A drive cage sits on rubber at its floor and needs a second hold near its top, so that it can't tip. This bracket is that hold.

Coordinates start at the case's front left lower corner, x right, y back, z up. The cage's right wall has its outer face at x = 180 and is free for fixing from z = 138 to 149, y = 60 to 118. It has 3.4 mm jig holes at y = 72 and 107, z = 143.

Above the cage, a fixed plate has its outer face at x = 181. Two bought grommets stand on it at y = 70 and 108, z = 174. Each is 15 mm across, with a 10 mm neck and a 1 mm groove that begins 5 mm off the plate. The case's cover is at x = 199. With the case lying on its side and shaken, the bracket takes 20 N along x at the grommets. Make 3,000 a year.

The cage wall and the grommets' grooves lie in different planes, so the bracket is a Z: a foot flat on the cage, a step outward at z = 149 and an upright leg to z = 184. It is 58 mm wide, of 1 mm DX51D zinc-coated steel, which fits the groove. It is punched, folded and spot welded to the cage, with two holes in the foot to line it up on a jig.

The worst bending is at those holes, 31 mm below the grommets: 20 N x 31 mm on a section 51.2 mm wide and 1 mm thick gives 73 MPa, low for mild steel.

The leg's outer face is at x = 188. Around each 10 mm grommet hole a pad is sunk 1 mm, which brings the sheet to the groove at x = 186 to 187 and stiffens it there. The pads stop 1 mm short of the edges. The leg has two more 3.4 mm holes at z = 158.5.

The model, in FreeCAD:

```python
"""Cage tab."""

import FreeCAD as App
import Part
from FreeCAD import Vector

T = 1
R = 1
CLEAR = 3.4
GUIDE_X = 181
CAGE_X = 180
JIG_HOLES = [(72, 143), (107, 143)]
DAMPER_NECK = 10
DAMPER_LOW = 5
TAB_Y, TAB_Z, TAB_STEP, TAB_DAMPER_Y, TAB_DAMPER_Z, TAB_HOLE_Z = (60, 118), (138, 184), 149, (70, 108), 174, 158.5
TAB_PAD, TAB_PAD_R, TAB_PAD_H = 16, 3, 1

TAB_SCREWS = [(y, TAB_DAMPER_Z) for y in TAB_DAMPER_Y]


def corners(shape, *points):
    """Bend edges of the shape through the given (x, z) points."""
    middles = [Vector(x, sum(TAB_Y) / 2, z) for x, z in points]
    return [e for e in shape.Edges if any(e.CenterOfMass.distanceToPoint(m) < 0.001 for m in middles)]


def holes(places, x, d=CLEAR):
    """Cutters for holes in the sheet whose low side is at x."""
    return [Part.makeCylinder(d / 2, T, Vector(x, y, z), Vector(1, 0, 0)) for y, z in places]


face = GUIDE_X + DAMPER_LOW + T + TAB_PAD_H

# sheet bent at right angles
profile = [
    (CAGE_X + T, TAB_Z[0]),
    (CAGE_X + T, TAB_STEP),
    (face, TAB_STEP),
    (face, TAB_Z[1]),
    (face - T, TAB_Z[1]),
    (face - T, TAB_STEP + T),
    (CAGE_X, TAB_STEP + T),
    (CAGE_X, TAB_Z[0]),
]
wire = Part.makePolygon([Vector(x, TAB_Y[1], z) for x, z in profile + profile[:1]])
tab = Part.Face(wire).extrude(Vector(0, TAB_Y[0] - TAB_Y[1], 0))
tab = tab.makeFillet(R, corners(tab, (CAGE_X + T, TAB_STEP), (face - T, TAB_STEP + T)))
tab = tab.makeFillet(R + T, corners(tab, (CAGE_X, TAB_STEP + T), (face, TAB_STEP)))

# sunk pads for the dampers; they stop short of the edges
pads = []
pad_x = face - T - TAB_PAD_H
pad_side = TAB_PAD + 2 * TAB_PAD_H
for y, z in TAB_SCREWS:
    pad = Part.makeBox(TAB_PAD_H + T, pad_side, pad_side, Vector(pad_x, y - pad_side / 2, z - pad_side / 2))
    pad = pad.makeFillet(TAB_PAD_R + TAB_PAD_H, [e for e in pad.Edges if e.BoundBox.XLength > T])
    pad = pad.makeChamfer(TAB_PAD_H, [e for e in pad.Edges if e.BoundBox.XMax < pad_x + T / 2])
    pads.append(pad)
tab = tab.fuse(pads).removeSplitter()
tab = tab.cut([pad.translated(Vector(T, 0, 0)) for pad in pads])

tab = tab.cut(holes(TAB_SCREWS, face - T - TAB_PAD_H, DAMPER_NECK))
tab = tab.cut(holes(JIG_HOLES, CAGE_X))
tab = tab.cut(holes([(y, TAB_HOLE_Z) for y in TAB_DAMPER_Y], face - T))

result = tab.removeSplitter()
Part.show(result)
```
